- Main beam of a crane-hung vacuum lifter. Its inside is also a vacuum tank: at least 8 litres at -90 kPa.
- Datum: the middle of its axis; x along, y back, z up.
- Four sleeves, 72 mm square inside, slide on it. Their middles reach x = ±510.5 and ±1,085.5 at most. Each carries 1.96 kN, which hangs 47 mm nearer the beam's middle.
- It is held by two pads on its back at x = ±165. No lasting bend at twice the load.
- Two hollow posts stand on top at x = ±260 and share the vacuum.
- Port bosses with 16.8 mm pilots: on top at x = -195, -155 and 195, below at x = 270.
- Blind inserts of 15.9 mm for stop screws: in the back at x = ±577 and ±1,152.
- A 4 mm cap closes each end; at most 2.6 m overall.
- 150 a year.

The beam has to be straight, airtight and smooth for the sleeves, so I take square S355 tube, sawn to length and drilled in a jig. A 70 mm side leaves the sleeves 2 mm of play.

The wall follows from bending. With every sleeve at its outer end, the moment at the pads is 1,962 x (873.5 + 298.5) = 2.30 kN m. A 4 mm wall gives about 134 MPa at the port hole at x = -155, or 268 at twice the load. A 3 mm wall would reach 334 MPa, which leaves too little below the yield of 355 for the beam's own weight and the welds.

The length is 2,332 mm, which leaves 6 mm of tube beyond the outer insert holes. The inside holds 8.9 litres. Ports get 17 mm holes and inserts 16 mm holes, each through one wall only. The insert holes lie at mid-height, where bending is least. Two 20 mm holes under the posts join the spaces.

The part in build123d (millimetres):

```python
"""Beam."""

import math
from collections import namedtuple
from build123d import *

RIGHT = (1, 0, 0)
BACK = (0, 1, 0)
FRONT = (0, -1, 0)
UP = (0, 0, 1)
DOWN = (0, 0, -1)
SIDES = (-1, 1)
ON = (Align.CENTER, Align.CENTER, Align.MIN)
Section = namedtuple("Section", "w h wall")  # box tube, corner radius two walls
Round = namedtuple("Round", "d wall")
Bore = namedtuple("Bore", "at along d depth pitch", defaults=[0])  # tapped if it has a pitch
WELD_NUT = {6: (11, 5, 8, 0.7), 8: (14, 6.5, 10.5, 0.8)}  # DIN 929: across flats, height, hole for the centring collar, its height
WELD_PLAY = 0.5
BEAM = Section(70, 70, 4)
BEAM_HALF = 1166
BEAM_Z = 470
BEAM_SIDE, BEAM_TOP = BEAM.w / 2, BEAM_Z + BEAM.h / 2
ARCH, ARCH_X, ARCH_Z = Section(60, 80, 3), 260, 840
MID_STOP, END_STOP = 577, 1152
INSERT_D = 16
BOSS_HOLE = 17
INLET_X, OUTLET_X, DISPLAY_X, DRAIN_X = -195, -155, 195, 270  # reservoir ports
PORTS = [((x, 0, BEAM.h / 2), UP) for x in (INLET_X, OUTLET_X, DISPLAY_X)] + [((DRAIN_X, 0, -BEAM.h / 2), DOWN)]
BEAM_STOPS = [s * x for x in (MID_STOP, END_STOP) for s in SIDES]
BEAM_BORES = ([Bore((x, BEAM_SIDE, 0), FRONT, INSERT_D, 8) for x in BEAM_STOPS]
              + [Bore(p, tuple(-v for v in way), BOSS_HOLE, 10) for p, way in PORTS]
              + [Bore((s * ARCH_X, 0, BEAM.h / 2), DOWN, 20, 12) for s in SIDES])
SLEEVE, SLEEVE_L = Section(80, 80, 4), 120
CROSSBAR, CROSSBAR_HALF = Section(50, 50, 2.5), 500
HOLDER, HOLDER_L = Section(60, 60, 4), 90
HOLDER_STOPS = (220, 475)
TWIN_Y = 75
RIVET_HOLE = 9
CROSSBAR_BORES = [Bore((y, -CROSSBAR.w / 2, 0), BACK, RIVET_HOLE, 6) for y in (*(s * y for y in HOLDER_STOPS for s in SIDES), TWIN_Y)]
SLEEVE_BORES = [Bore((0, SLEEVE.w / 2, 0), FRONT, WELD_NUT[8][2], 8)]
HOLDER_BORES = [Bore((0, 0, -HOLDER.h / 2), UP, WELD_NUT[6][2], 8)]
LOAD_FREE = 44
LOAD_PRELOAD = 2
LOAD_TRAVEL = 11
LOAD_SLEEVE = Round(25, 2)
LOAD_L = LOAD_FREE - LOAD_PRELOAD
HANDLE = Section(40, 40, 2)
HANDLE_L = 1280
HANDLE_RISE = 4.5
BAR = Round(25, 2)
BAR_HALF = 335
BAR_AT = 1250
HANDLE_CLIPS = (300, 800)
CLIP_SCREW_Z = -8
HANDLE_BORES = {s: [Bore((BAR_AT, HANDLE.w / 2, 0), FRONT, BAR.d + WELD_PLAY, HANDLE.w + 10),
                    *(Bore((x, -s * HANDLE.w / 2, CLIP_SCREW_Z), (0, s, 0), 3.7, 4) for x in HANDLE_CLIPS)] for s in SIDES}
REAR_BAR = Round(BAR.d, 4)
REAR_L = 420
TIE_T = 8
TIE_Y = 55
UPRIGHT = Section(90, 90, 3)
UPRIGHT_FOOT = BEAM_Z - BEAM.h / 2
UPRIGHT_TOP = 1585
UPRIGHT_FRONT = TIE_Y + TIE_T
UPRIGHT_BACK = UPRIGHT_FRONT + UPRIGHT.w
MAST, MAST_FOOT, MAST_TOP, MAST_PITCH, MAST_HOLES = Section(50, 50, 3), 1070, 1650, 40, 14
MAST_FIRST = 35
MAST_SIDE_HOLE = 8
MAST_PIN = Round(16, 2.5)  # sleeves that take the shear and keep the bolts from crushing the tubes
MAST_BOLTS = [MAST_FOOT + MAST_FIRST + k * MAST_PITCH for k in (1, 10)]
MAST_BORES = ([Bore((MAST_FIRST + k * MAST_PITCH, -MAST.w / 2, 0), BACK, MAST_PIN.d + 0.5, MAST.w + 8) for k in range(MAST_HOLES)]
              + [Bore((MAST_FIRST + (k + 0.5) * MAST_PITCH, 0, MAST.h / 2), DOWN, MAST_SIDE_HOLE, MAST.h + 5) for k in range(MAST_HOLES - 1)])
UPRIGHT_BORES = [Bore((z - UPRIGHT_FOOT, -UPRIGHT.w / 2, 0), BACK, MAST_PIN.d + 0.5, UPRIGHT.w + 8) for z in MAST_BOLTS]
RACK, RACK_X, RACK_Y, RACK_FOOT, RACK_Z, RACK_TOP = Section(20, 20, 1.5), 87, 510, 455, 1240, 1570
ARM_Y = UPRIGHT_BACK + RACK.w
BEARER_BOLT = 25
PANEL_LEG_TOP = RACK_Z + 6
BRACE_L, BRACE_ANGLE = 420, 45
PANEL_BOLTS = (500, 800, 1205)
EJECTOR_Y = 370
EJECTOR_L = 170
EJECTOR_SCREWS = (390, 480)
STAND_W = 1500
STAND_H = 202
STAND_TUBE = Section(50, 30, 2)
REST_W = 500
REST_D = 300
POST = Section(80, 80, 2)
POST_IN = 150


def at(origin, z=UP, x=None):
    return Plane(origin, x_dir=x, z_dir=z).location


def drill(bores):
    for bore in bores:
        with Locations(at(bore.at, bore.along)):
            Cylinder(bore.d / 2, bore.depth, align=ON, mode=Mode.SUBTRACT)


def ring_profile(section):
    """A tube's or rod's section, as a sketch across x."""
    with BuildSketch(Plane.YZ) as outline:
        if isinstance(section, Section):
            RectangleRounded(section.w, section.h, 2 * section.wall)
            RectangleRounded(section.w - 2 * section.wall, section.h - 2 * section.wall, section.wall, mode=Mode.SUBTRACT)
        else:
            Circle(section.d / 2)
            if section.wall:
                Circle(section.d / 2 - section.wall, mode=Mode.SUBTRACT)
    return outline.sketch


Sawn = namedtuple("Sawn", "section x0 x1 start end bores", defaults=[0, 0, ()])  # along x; the ends lean by start and end degrees with z


def inner_seats(places, hole, head):
    """Screws whose heads pass the lower wall of a rack tube and bear on its upper wall."""
    return [bore for x in places for bore in (Bore((x, 0, -RACK.h / 2), UP, head, 7), Bore((x, 0, RACK.h / 2), DOWN, hole, 5))]


STAND_AXIS = (STAND_W - STAND_TUBE.h) / 2
RACK_LEG = RACK_FOOT + RACK.h / 2
STOCK = {
    "beam": Sawn(BEAM, -BEAM_HALF, BEAM_HALF, bores=BEAM_BORES),
    "arch_post": Sawn(ARCH, 0, ARCH_Z - BEAM_TOP, end=45),
    "arch_head": Sawn(ARCH, -ARCH_X, ARCH_X, -45, 45),
    "sleeve": Sawn(SLEEVE, -SLEEVE_L / 2, SLEEVE_L / 2, bores=SLEEVE_BORES),
    "crossbar": Sawn(CROSSBAR, -CROSSBAR_HALF, CROSSBAR_HALF, bores=CROSSBAR_BORES),
    "holder": Sawn(HOLDER, -HOLDER_L / 2, HOLDER_L / 2, bores=HOLDER_BORES),
    "spring_sleeve": Sawn(LOAD_SLEEVE, 0, LOAD_L - LOAD_TRAVEL),
    "left_rail": Sawn(HANDLE, 0, HANDLE_L, start=HANDLE_RISE, bores=HANDLE_BORES[-1]),
    "right_rail": Sawn(HANDLE, 0, HANDLE_L, start=HANDLE_RISE, bores=HANDLE_BORES[1]),
    "handle_bar": Sawn(BAR, -BAR_HALF, BAR_HALF),
    "rear_bar": Sawn(REAR_BAR, 0, REAR_L),
    "upright": Sawn(UPRIGHT, 0, UPRIGHT_TOP - UPRIGHT_FOOT, bores=UPRIGHT_BORES),
    "mast": Sawn(MAST, 0, MAST_TOP - MAST_FOOT, bores=MAST_BORES),
    "mast_pin": Sawn(MAST_PIN, 0, MAST.w + UPRIGHT.w),
    "brace": Sawn(CROSSBAR, 0, BRACE_L, start=BRACE_ANGLE),
    "rack_tie": Sawn(RACK, -RACK_X - RACK.w / 2, RACK_X + RACK.w / 2),
    "top_tie": Sawn(RACK, -RACK_X - RACK.w / 2, UPRIGHT.w / 2),
    "rack_arm": Sawn(RACK, 0, RACK_Y - RACK.w / 2 - ARM_Y),
    "ejector_arm": Sawn(RACK, 0, EJECTOR_Y + EJECTOR_L - ARM_Y, bores=inner_seats([y - ARM_Y for y in EJECTOR_SCREWS], 5.5, 10)),
    "rack_post": Sawn(RACK, 0, RACK_TOP - RACK_Z - RACK.h),
    "rack_foot": Sawn(RACK, 0, RACK_Y + RACK.w - UPRIGHT_FRONT),
    "panel_leg": Sawn(RACK, 0, PANEL_LEG_TOP - RACK_LEG, bores=inner_seats([z - RACK_LEG for z in PANEL_BOLTS], 5.5, 10)),
    "bearer": Sawn(RACK, RACK.w / 2 - RACK_X, RACK_X - RACK.w / 2, bores=inner_seats([s * BEARER_BOLT for s in SIDES], 6.6, 11)),
    "stand_rail": Sawn(STAND_TUBE, -STAND_AXIS, STAND_AXIS, -45, 45),
    "stand_slat": Sawn(STAND_TUBE, STAND_TUBE.h - STAND_W / 2, STAND_W / 2 - STAND_TUBE.h),
    "rest_side": Sawn(STAND_TUBE, 0, REST_D - STAND_TUBE.h / 2, end=45),
    "rest_back": Sawn(STAND_TUBE, (STAND_TUBE.h - REST_W) / 2, (REST_W - STAND_TUBE.h) / 2, -45, 45),
    "rest_slat": Sawn(STAND_TUBE, STAND_TUBE.h - REST_W / 2, REST_W / 2 - STAND_TUBE.h),
    "rest_post": Sawn(POST, 0, UPRIGHT_FOOT + POST_IN - STAND_H),
}
stock = STOCK["beam"]

spare = 2 * max(stock.section)
with BuildPart() as tube:
    extrude(Pos(stock.x0 - spare) * ring_profile(stock.section), amount=stock.x1 - stock.x0 + 2 * spare, dir=RIGHT)
    for x, lean, keep in ((stock.x0, stock.start, Keep.TOP), (stock.x1, stock.end, Keep.BOTTOM)):
        split(bisect_by=Plane((x, 0, 0), z_dir=(1, 0, -math.tan(math.radians(lean)))), keep=keep)
    drill(stock.bores)

result = tube.part
```
